Each push rod of a delta robot ends in a ball joint, bolted beside a metal block. This part keeps the joint off the block so that the rod can swing.

Datum: the block's side face, on the bolt's axis.

- Bolt: M3, tightened to 0.5 N m through ball and part.
- Block: a recess 4.0 mm across and 1.8 mm deep around the bolt's hole.
- Ball: flat end 3.0 mm from the face, 4.2 mm across, bore 3.05 mm. The ball's centre lies 3 mm further out.
- Eye around the ball: 10 mm across, 3 mm thick; it swings 25 degrees sideways.
- The part must stay in line while the bolt is pushed through.
- 1,200 a year.

A ring 3.0 mm long fills the gap. The question is how thick it may be. At 25 degrees, the eye's face at radius 2.5 mm comes to 1.5 / cos 25° + 2.5 x tan 25° = 2.8 mm from the ball's centre, just short of the ring's end at 3.0. At radius 3.5 mm it would reach 3.3 mm and strike. So the outside is 5 mm.

A spigot, 3.95 mm across and 1.5 mm long, sits in the block's recess and holds the ring in line before the bolt arrives. It is shorter than the recess, so the shoulder bears.

The bolt clamps with about 830 N. The ball's flat end meets the ring on 6.3 mm², which makes 130 MPa: too much for plastic, fine for brass. With C360 bar of 5 mm, only the spigot needs turning outside, and the part comes off the lathe in one chucking.

The part in build123d (millimetres):

```python
"""Joint spacer. Its shoulder is z = 0. The ball bears on the flat end from the bore's edge out to 4.2 across, so the bore has no chamfer; the ball's bore and the screw's chamfer lead the screw in."""

from build123d import *

BLOCK_W = 28
ROD_U = 20
BALL_W = 6
JOINT_SPACER = (5, 3.1, ROD_U - BLOCK_W / 2 - BALL_W / 2)
SPIGOT_D = 3.95
SPIGOT_L = 1.5
ON_FLOOR, FROM_TOP = (Align.CENTER, Align.CENTER, Align.MIN), (Align.CENTER, Align.CENTER, Align.MAX)

outside, bore, length = JOINT_SPACER
with BuildPart() as piece:
    Cylinder(outside / 2, length, align=ON_FLOOR)
    Cylinder(SPIGOT_D / 2, SPIGOT_L, align=FROM_TOP)
    Hole(bore / 2)

result = piece.part
```
